- Pressure tube and base of a small air gripper; 1,000 a year. Air 0.6 MPa, proof 0.9.
- Datum: rear face centre, z forward, x across, y through. Room 45 x 27 mm; front joint at z 53.
- Piston: 16 mm, working from z 11.5 to 44.
- Rear cap: 19 mm flange against z 4, 17 mm plug to z 9, sealed by an O-ring. DIN 472 ring 19 x 1 from z 1.5.
- Rod 6 mm; bush 6 x 12 x 6 from z 44; seal 9 mm across, z 52 to 54.6.
- Head: 12 mm centring seat, 1.6 deep; M3 screws at (±13, 0), 6.7 deep; 3 mm dowel at (10, 3.7).
- Host: M4 at (-15, 3), (15, -3); 3 mm pin at (15, 3); 19 mm spigot, 1.2 high.
- M5 fittings on the left: y -3, z 10 and y 3, z 39.
- Switches 6.2 wide, neck 4, enter from the rear at x ±12, both faces.

Four undercut switch grooves run the full length, so the body is sawn from a 6063-T6 extrusion, 39 x 23.5 mm. Each groove is 6.5 mm wide behind a 4.2 mm mouth, so its lips hold the switch.

The bore is turned from the rear and steps down from 19 to 17 to 16 mm. The cap's O-ring thus passes the ring groove without touching it, and the piston seal passes the rear air hole. Each step has a 20 degree lead-in. The bush seat is cut from the same side, in line with the bore.

Between the 17 mm seat and the switch grooves 2.95 mm remains: 0.9 x 8.5 / 2.95 = 2.6 MPa at proof. The ring groove leaves 1.45 mm, outside the pressure.

A 12 mm pilot, 1.5 mm high, centres the head and holds the front half of the seal pocket, which opens forward for seal changes. Hard anodising, 25 µm, gives the bore a wearing surface.

The part in build123d (millimetres):

```python
"""Cylinder body."""

from math import hypot, radians, tan
from build123d import *

LEAD_IN = 0.3  # chamfer on bores and shaft ends
SEAL_ANGLE, MILLED_SEAL_ANGLE = 20, 30  # lead-ins that a seal passes, turned and milled
DRILL_POINT = 118
PITCH = {3: 0.5, 4: 0.7, 5: 0.8}  # ISO metric coarse threads
THREAD_MOUTH = 0.1  # countersink beyond a thread's major radius
TAP_RUN_OUT = 1.8  # pitches drilled past a blind thread
REAM_STOCK, REAM_RUN_OUT = 0.2, 0.6  # a reamer's pilot hole is so much smaller, and deeper
COATED_PLAY = 0.08
BODY_W, BODY_T, BODY_L, BODY_CORNER = 39, 23.5, 53, 0.5
GROOVE_X, GROOVE_MOUTH, GROOVE_DEPTH = 12, 4.2, 5
GROOVE_W, GROOVE_LIP = 6.5, 1.5  # square groove for slide-in cylinder switches 6.2 wide (CS1-J, D-Z73 type)
GROOVE_CORNER, LIP_CORNER = 1, 0.3
LINE_W, LINE_DEPTH = 0.7, 0.25  # V line down the middle of each wide face
BORE_D, BORE_END, BORE_LEAD_IN = 16, 44, 0.5
MOUTH_D, MOUTH_DEPTH = 19, 4  # 19 H9 locating recess; the cap's O-ring passes it and the ring groove untouched
CAP_SEAT_D, CAP_SEAT_DEPTH = 17, 11.5  # runs on past the opening port, so that the piston seal clears the orifice
RING_Z, RING_GROOVE_D, RING_GROOVE_W = 1.5, 20, 1.1  # groove to DIN 472
ROD_BUSH_D = 12
ROD_BUSH_L = 6
ROD_HOLE_D = 7.5  # lets a drift reach the bush
ROD_SEAL_D, ROD_SEAL_ROOM = 9, 2.8  # the pocket opens in front, and the head closes it
PILOT_D, PILOT_H = 12, 1.5  # centres the head
PORT_THREAD, PORT_DEPTH, ORIFICE_D = 5, 5, 1.5  # M5 x 0.8 air ports on the left side
PORTS = [(-3, 10), (3, 39)]  # y, z of the opening and the closing port
MOUNT_THREAD = 4  # M4 x 0.7 for the host's screws
REAR_MOUNTS, REAR_MOUNT_DEPTH = [(-15, 3), (15, -3)], 8
LOCATING_AT, LOCATING_D, LOCATING_DEPTH = (15, 3), 3, 3  # takes the host's ISO 2338 pin
DOWEL_AT = (10, 3.7)
DOWEL_L = 8
DOWEL_SEAT_D = 2.98
SCREW_THREAD = 3
HEAD_SCREWS = [(-13, 0), (13, 0)]
HEAD_SCREW_DEPTH = 8
SEAL_LEAD, BORE_LEAD = (step / tan(radians(SEAL_ANGLE)) for step in (LEAD_IN, BORE_LEAD_IN))
ON_BASE = (Align.CENTER, Align.CENTER, Align.MIN)


def point_length(d):
    return d / 2 / tan(radians(DRILL_POINT / 2))


def turned(*profile):
    """A solid of revolution about z, from (diameter, z) corners."""
    with BuildPart() as solid:
        with BuildSketch(Plane.XZ):
            with BuildLine():
                Polyline(*[(d / 2, z) for d, z in profile], close=True)
            make_face()
        revolve(axis=Axis.Z)
    return solid.part


def blind_hole(d, depth, drill, drilled, mouth):
    """The room of a hole under z = 0: countersunk mouth, finished length, and the drill's run-out and point."""
    return turned((0, 0), (d + 2 * mouth, 0), (d, -mouth), (d, -depth), (drill, -depth), (drill, -drilled), (0, -drilled - point_length(drill)))


def tap_drill(thread, depth):
    """Diameter and depth of the hole under a blind thread."""
    return thread - PITCH[thread], round(depth + TAP_RUN_OUT * PITCH[thread], 1)


def ream_drill(d, depth):
    """Diameter and depth of the hole under a blind reamed seat."""
    return round(d - REAM_STOCK, 1), depth + REAM_RUN_OUT


def tapped_hole(thread, depth):
    return blind_hole(thread, depth, *tap_drill(thread, depth), THREAD_MOUTH)


def reamed_hole(d, depth):
    return blind_hole(d, depth, *ream_drill(d, depth), LEAD_IN)


def body_corners():
    """The extrusion's outline as (x, y, corner radius), anticlockwise."""
    face, lip, floor = BODY_T / 2, BODY_T / 2 - GROOVE_LIP, BODY_T / 2 - GROOVE_DEPTH
    wall = [(GROOVE_MOUTH / 2, face, LIP_CORNER), (GROOVE_MOUTH / 2, lip, LIP_CORNER), (GROOVE_W / 2, lip, LIP_CORNER), (GROOVE_W / 2, floor, GROOVE_CORNER)]
    groove = [(GROOVE_X + x, y, r) for x, y, r in wall] + [(GROOVE_X - x, y, r) for x, y, r in wall[::-1]]
    quarter = [(BODY_W / 2, face, BODY_CORNER), *groove, (LINE_W / 2, face, 0)]
    half = [*quarter, (0, face - LINE_DEPTH, 0), *[(-x, y, r) for x, y, r in quarter[::-1]]]
    return half + [(-x, -y, r) for x, y, r in half]


def body_section():
    corners = body_corners()
    with BuildSketch() as section:
        Polygon(*[(x, y) for x, y, _ in corners], align=None)
        for radius in (GROOVE_CORNER, BODY_CORNER, LIP_CORNER):
            fillet([v for v in section.vertices() if any(r == radius and hypot(v.X - x, v.Y - y) < 0.01 for x, y, r in corners)], radius)
    return section.sketch


def bore_profile():
    """Mouth, cap seat and bore as (diameter, z), each with its lead-in."""
    return [(MOUTH_D + 2 * LEAD_IN, 0), (MOUTH_D, LEAD_IN), (MOUTH_D, MOUTH_DEPTH),
            (CAP_SEAT_D + 2 * BORE_LEAD_IN, MOUTH_DEPTH), (CAP_SEAT_D, MOUTH_DEPTH + BORE_LEAD), (CAP_SEAT_D, CAP_SEAT_DEPTH),
            (BORE_D, CAP_SEAT_DEPTH + BORE_LEAD), (BORE_D, BORE_END)]


section = body_section()
bush_end, top = BORE_END + ROD_BUSH_L, BODY_L + PILOT_H
bore = turned(
    (0, 0), *bore_profile(),
    (ROD_BUSH_D + 2 * LEAD_IN, BORE_END), (ROD_BUSH_D, BORE_END + LEAD_IN), (ROD_BUSH_D, bush_end),
    (ROD_HOLE_D, bush_end), (ROD_HOLE_D, top - ROD_SEAL_ROOM), (ROD_SEAL_D, top - ROD_SEAL_ROOM),
    (ROD_SEAL_D, top - LEAD_IN / tan(radians(MILLED_SEAL_ANGLE))), (ROD_SEAL_D + 2 * LEAD_IN, top), (0, top))
port, mount, screw = tapped_hole(PORT_THREAD, PORT_DEPTH), tapped_hole(MOUNT_THREAD, REAR_MOUNT_DEPTH), tapped_hole(SCREW_THREAD, HEAD_SCREW_DEPTH)
locating, dowel = reamed_hole(LOCATING_D, LOCATING_DEPTH), reamed_hole(DOWEL_SEAT_D, DOWEL_L / 2)
with BuildPart() as body:
    extrude(section, amount=BODY_L)
    # Pilot for the head
    with Locations((0, 0, BODY_L)):
        Cylinder((PILOT_D - COATED_PLAY) / 2, PILOT_H, align=ON_BASE)
    chamfer(body.edges().group_by(Axis.Z)[-1], LEAD_IN)
    # Mouth, cap seat, bore, bush seat, seal pocket and ring groove
    add(bore, mode=Mode.SUBTRACT)
    with Locations((0, 0, RING_Z)):
        Cylinder(RING_GROOVE_D / 2, RING_GROOVE_W, align=ON_BASE, mode=Mode.SUBTRACT)
    # Air ports
    with Locations(*[Plane((-BODY_W / 2, y, z), z_dir=(-1, 0, 0)) for y, z in PORTS]):
        add(port, mode=Mode.SUBTRACT)
        Hole(ORIFICE_D / 2, BODY_W / 2)
    # Rear face
    with Locations(*[Plane((*at, 0), z_dir=(0, 0, -1)) for at in REAR_MOUNTS]):
        add(mount, mode=Mode.SUBTRACT)
    with Locations(Plane((*LOCATING_AT, 0), z_dir=(0, 0, -1))):
        add(locating, mode=Mode.SUBTRACT)
    # Front face
    with Locations(*[(*at, BODY_L) for at in HEAD_SCREWS]):
        add(screw, mode=Mode.SUBTRACT)
    with Locations((*DOWEL_AT, BODY_L)):
        add(dowel, mode=Mode.SUBTRACT)

result = body.part
```
